Painters in gloves set the width of a spray gun's pattern with this part, which turns a valve stem 2.7 times and moves in 2 mm with it. Taking the body's side boss as datum, with the valve wide open, the stem ends at 9.5 mm, is 7.95 mm across with two flats 6 mm apart over its last 2.7 mm, and is tapped M4 in its end; round it stands a fixed hexagon, 16.2 mm over the corners and 4.5 mm high, which should be hidden. The boss is 20.3 mm across its face and stands proud of the body round it, a pointer on the body wants a mark to read against, nothing should stick out to catch a sleeve, and the yearly number is 8,000.

It carries almost no load, so I choose aluminium for lightness, turned from 22 mm bar and chromed.

At 21 mm it covers the boss and overhangs it by only 0.3 mm all round. Eighteen flutes give a glove its hold. They run 7 mm from the outer face and leave most of the skirt behind them whole; it is bored to 16.8 mm and turns round the hexagon. With the valve shut, the skirt stops 0.3 mm short of the boss and the floor 0.5 mm short of the hexagon. Wide open, 2.3 mm of the hexagon still shows below the skirt, so it is not hidden as asked. A skirt 2.3 mm longer would strike the boss before the valve shut. Instead, the lowest 2.5 mm of the hexagon must become a plain round collar, 16.2 mm across, which still clears the skirt; the 2 mm of hexagon left above it is enough for a flat-faced socket and stays covered.

A pocket 2.5 mm deep and 6.05 mm wide takes the stem's flats, so the screw only has to hold the knob on. The 3.5 mm web above is countersunk 8 mm wide for an M4 screw to DIN 965, whose 7.5 mm head then lies below the face; the 8.4 mm head of ISO 7046 would stand 0.2 mm proud. A line across the face, 1 mm wide and 0.3 mm deep, is the mark.

The model, in CadQuery:

```python
"""Fan knob. z = 0 is its outer face."""

import cadquery as cq

PLAY = 0.05
FAN_KNOB_D = 21
FAN_KNOB_L = 10.7
MARK = (1, 0.3)
SPIGOT, SPIGOT_AF, KNOB_WEB, FAN_SOCKET, FAN_SKIRT = 8, 6, 3.5, 2.5, 16.8
SCREW_CLEAR = 4.3
SINK_D = 8
FAN_FLUTES = (18, 2.5, 9.1, 7)
SOCKET = (SPIGOT + 1, SPIGOT_AF + PLAY, 1.7)


def turned(*corners):
    """Revolves corners (diameter, z) about the Z axis."""
    points = [(d / 2, z) for d, z in corners]
    return cq.Workplane("XZ").polyline(points).close().revolve(360, (0, 0, 0), (0, 1, 0))


def flutes(size, start):
    count, cutter, root, length = size
    return (
        cq.Workplane("XY", origin=(0, 0, start))
        .polarArray(root + cutter / 2, 180 / count, 360, count)
        .circle(cutter / 2)
        .extrude(length)
    )


def knob_seat(knob, floor, depth):
    """The pocket for a spindle's flats, and behind it the countersunk hole for the knob's screw."""
    length, width, radius = SOCKET
    pocket = (
        cq.Workplane("XY", origin=(0, 0, floor))
        .rect(length, width)
        .extrude(depth)
        .edges("|Z")
        .fillet(radius)
    )
    return knob.cut(pocket).copyWorkplane(cq.Workplane("XY")).cskHole(SCREW_CLEAR, SINK_D, 90)


floor = -KNOB_WEB - FAN_SOCKET
knob = turned((0, 0), (17.6, 0), (19.6, -1), (FAN_KNOB_D, -8), (FAN_KNOB_D, -FAN_KNOB_L), (FAN_SKIRT, -FAN_KNOB_L), (FAN_SKIRT, floor), (0, floor))
knob = knob.cut(flutes(FAN_FLUTES, -FAN_FLUTES[3]))
knob = knob_seat(knob, floor, FAN_SOCKET)
knob = knob.cut(cq.Workplane("XY").box(MARK[0], FAN_KNOB_D, 2 * MARK[1]))  # the index line

result = knob
```
